A small indoor robot of 1.9 kg has an opening along its top and down its rounded back, through which battery and boards are serviced. This part closes it.

- Opening: 276 mm wide. From its front edge it runs flat for 82 mm, then follows an outside radius of 105 mm through 50 degrees.
- A ledge all round lies 3 mm under the outer skin. The cover must end flush with the skin.
- M3 threads in the ledge, at 25 and 131 mm either side of the middle: one row 6 mm behind the front edge, the other on the curve, 46.5 degrees round.
- The ledge has a 20 mm gap at the middle of the rear edge, for lifting the cover by a finger.
- A radio antenna lies underneath and must not be screened.
- The robot may roll over and rest on it: 19 N.
- Dry rooms. Two a year.

The cover curves in one direction only, so a flat sheet can make it without a mould. I use 3 mm ABS, which fills the 3 mm recess and lets radio through, where aluminium would screen it. It is routed flat, since a laser would melt the edge of ABS and give off hydrogen cyanide, then bent hot over a form to the 105 mm outside radius.

It is 274.8 mm wide, which leaves 0.6 mm at each side. The same gap at the front and rear edges takes up the spread of hot bending. The holes have only 0.2 mm of play round an M3 screw, so the four on the curve are drilled and countersunk after bending: with the front row screwed down and the cover pressed onto the ledge, wet white paint round the other four threads prints their places on its underside.

Eight countersunk holes, 3.4 mm with a 6.8 mm mouth, keep the screw heads below the surface. The countersink is 1.7 mm deep, so 1.3 mm of straight hole remains beneath it. The hole centres stand at least 5.4 mm from the edges.

At the middle of the rear edge, over the gap in the ledge, a notch 20 mm wide and 8 mm deep takes a fingertip. Its inner corners have a 4 mm radius.

The model, in FreeCAD:

```python
"""The cover, placed as on the robot: x = 0 is the middle, +y points to the rear and z up. The opening's front edge lies at y = -17, the flat outer skin at z = 170."""

import math
import FreeCAD as App
import Part
from FreeCAD import Vector

WALL = 3
FRONT = -25
TOP = 170
BODY_X = 138
BROW_R = 8
ROOF_END = 65
BACK_R = 105
M3_CLEAR = 3.4
ROOF_ANGLE = 50
ROOF_GAP = 0.6
ROOF_SCREW_X, ROOF_SCREW_Y, ROOF_SCREW_ANGLE = (25, 131), -11, 46.5
M3_SINK = 6.8
NOTCH_W, NOTCH_L, NOTCH_R = 20, 8, 4  # finger hold in the roof's rear edge


def polar(centre, radius, angle):
    return centre[0] + radius * math.cos(math.radians(angle)), centre[1] + radius * math.sin(math.radians(angle))


BACK_CENTRE = (ROOF_END, TOP - BACK_R)
ROOF_FRONT = FRONT + BROW_R


def on_back(x, angle):
    """A placement that touches the rounded back, so many degrees down from the roof."""
    return App.Placement(Vector(x, *polar(BACK_CENTRE, BACK_R, 90 - angle)), App.Rotation(Vector(1, 0, 0), -angle))


def roof_screw_places(side):
    return [p for x in ROOF_SCREW_X for p in (App.Placement(Vector(side * x, ROOF_SCREW_Y, TOP), App.Rotation()), on_back(side * x, ROOF_SCREW_ANGLE))]


def roof_band(x, outer, inner, front, angle):
    """A band along the roof and down the back, between two depths under the skin."""

    def back(depth, turn):
        return Vector(x, *polar(BACK_CENTRE, BACK_R - depth, 90 - turn))

    outer_start, outer_end = Vector(x, ROOF_END, TOP - outer), back(outer, angle)
    inner_start, inner_end = Vector(x, ROOF_END, TOP - inner), back(inner, angle)
    front_top, front_bottom = Vector(x, front, TOP - outer), Vector(x, front, TOP - inner)
    edges = [
        Part.LineSegment(front_top, outer_start).toShape(),
        Part.Arc(outer_start, back(outer, angle / 2), outer_end).toShape(),
        Part.LineSegment(outer_end, inner_end).toShape(),
        Part.Arc(inner_end, back(inner, angle / 2), inner_start).toShape(),
        Part.LineSegment(inner_start, front_bottom).toShape(),
        Part.LineSegment(front_bottom, front_top).toShape(),
    ]
    return Part.Face(Part.Wire(edges))


def countersunk_hole(radius, sink_radius, depth):
    """A 90 degree countersunk hole down from the origin, its cone running on 1 mm above the skin."""
    points = [
        Vector(0, 0, -depth),
        Vector(radius, 0, -depth),
        Vector(radius, 0, radius - sink_radius),
        Vector(sink_radius + 1, 0, 1),
        Vector(0, 0, 1),
        Vector(0, 0, -depth),
    ]
    return Part.Face(Part.makePolygon(points)).revolve(Vector(0, 0, 0), Vector(0, 0, 1), 360)


ROOF_HALF = BODY_X - ROOF_GAP
ROOF_BEND = ROOF_ANGLE - math.degrees(ROOF_GAP / BACK_R)

roof = roof_band(-ROOF_HALF, 0, WALL, ROOF_FRONT + ROOF_GAP, ROOF_BEND).extrude(Vector(2 * ROOF_HALF, 0, 0))

notch = Part.makeBox(NOTCH_W, 2 * NOTCH_L, 2 * WALL + 1, Vector(-NOTCH_W / 2, 0, -2 * WALL))
notch = notch.makeFillet(NOTCH_R, [e for e in notch.Edges if e.BoundBox.ZLength > 2 * WALL])
notch_place = on_back(0, ROOF_BEND - math.degrees(NOTCH_L / (BACK_R - WALL / 2)))
roof = roof.cut(notch.transformed(notch_place.toMatrix()))

hole = countersunk_hole(M3_CLEAR / 2, M3_SINK / 2, 2 * WALL)
for place in roof_screw_places(1) + roof_screw_places(-1):
    roof = roof.cut(hole.transformed(place.toMatrix()))

result = roof
Part.show(result)
```
